The rod of a clamp cylinder pulls an arm in to grip and pushes it out to open. 600 a year.

Distances run from the piston's rear face towards the arm.

- Piston: 30 mm long, 22 mm bore, sealed to the rod by an 18 × 2.5 mm O-ring and held by an M20 × 1.5 nut. Behind it is a recess 27 mm deep.
- Gland: 35.1 mm bore, with seals for a 35 mm rod. With the rod drawn in, the wiper's lip ends at 696 mm.
- Arm mount: the rod's shoulder is at 711.4 mm. An M20 × 1.5 slotted nut sits beyond it, with a 4 mm split pin 41.8 mm past the shoulder.
- Both nuts are tightened with the rod held by a spanner.
- Pull up to 38.8 kN, push up to 43.6 kN, 1,351 mm between mounts at full stroke.

I start from hardened 35 mm bar that comes chromed and polished, so the sliding surface is bought finished and only the ends are turned. As a plain column over 1,351 mm it buckles at 84 kN, nearly twice the 43.6 kN push.

At the piston end the rod steps down to 21.96 mm for about 21 mm, with a groove for the O-ring. The shoulder takes the push. The threaded tail is 26 mm long and stays 1 mm clear of the recess's floor.

The arm's stud is 48 mm long, enough for the nut and the split pin's hole. Beside the shoulder its thread ends in a relief 17.7 mm across with 2 mm root radii, since this is where it would crack. The full pull makes 38.8 kN / 246 mm² = 158 MPa there.

Two flats, 30 mm across, take the spanner. They are 12 mm long and stop 3.4 mm short of the wiper, so they never cut it.

CAD program (CadQuery, mm):

```python
"""Rod. z = 0 is the piston's rear face."""

from math import radians, tan
import cadquery as cq

frame_w = 990
carrier_in = 212
carrier_w = 133
carrier_out = carrier_in + carrier_w
mount_t = 40
mount_cbore_depth = 25
stud_d, stud_pitch, stud_l = 20, 1.5, 48
stud_relief_d, stud_relief_l, relief_r, relief_angle = 17.7, 4.5, 2, 30
relief_flank = (stud_d - stud_relief_d) / 2 / tan(radians(relief_angle))
washer_t = 3.5
end_float = 0.8
mount_gap = washer_t + end_float
nut_h = 16
crown_h = 6
pin_d = 4
nut_seat = mount_gap + mount_t - mount_cbore_depth + washer_t
pin_at = nut_seat + nut_h + crown_h / 2
rod_d = 35
base_y = frame_w / 2 - mount_t - mount_gap
rod_shoulder = base_y + carrier_out - mount_t - mount_gap
flats_af, flats_l = 30, 12
base_l = 36
spigot_l = 4
piston_at = base_l + spigot_l
piston_l = 30
rod_seat_d, rod_tail_l = 21.96, 26
rod_ring_d, rod_ring_w, rod_ring_at = 18, 3.4, 20
lead_in = 1


def groove(d, root_d, at, width):
    return [(d / 2, at), (root_d / 2, at), (root_d / 2, at + width), (d / 2, at + width)]


def stud(shoulder):
    """A mounting stud's outline, from its tip to its shoulder."""
    r, relief = stud_d / 2, stud_relief_d / 2
    points = [(0, stud_l), (r - stud_pitch, stud_l), (r, stud_l - stud_pitch), (r, stud_relief_l + relief_flank), (relief, stud_relief_l), (relief, 0)]
    return [(x, shoulder + z) for x, z in points]


rod_l = rod_shoulder - piston_at
tail_relief = (lead_in + relief_flank, lead_in + relief_flank + relief_r)
seat_start = tail_relief[1] + (rod_seat_d - stud_relief_d) / 2 / tan(radians(relief_angle))

r, seat, tail = rod_d / 2, rod_seat_d / 2, stud_d / 2
profile = [
    *stud(rod_l), (r - lead_in, rod_l), (r, rod_l - 3 * lead_in), (r, piston_l + 3 * lead_in), (r - lead_in, piston_l), (seat, piston_l),
    *groove(rod_seat_d, rod_ring_d, rod_ring_at, rod_ring_w)[::-1], (seat, seat_start),
    *[(stud_relief_d / 2, z) for z in tail_relief[::-1]], (tail, lead_in),
    (tail, stud_pitch - rod_tail_l), (tail - stud_pitch, -rod_tail_l), (0, -rod_tail_l),
]
rod = cq.Workplane("XZ").polyline(profile).close().revolve(360, (0, 0), (0, 1))

# the root corners of the thread reliefs are rounded
rod = (
    rod.edges("%CIRCLE")
    .filter(lambda e: abs(e.radius() - stud_relief_d / 2) < 1e-4)
    .fillet(relief_r)
)

pin_hole = (
    cq.Workplane("XZ", origin=(0, 0, rod_l + pin_at))
    .circle(pin_d / 2)
    .extrude(stud_d, both=True)
)

# a spanner holds it for both nuts
flats = (
    cq.Workplane("XY", origin=(0, 0, rod_l))
    .rarray(flats_af + rod_d, 1, 2, 1)
    .rect(rod_d, rod_d)
    .extrude(-flats_l)
)

result = rod.cut(pin_hole).cut(flats)
```
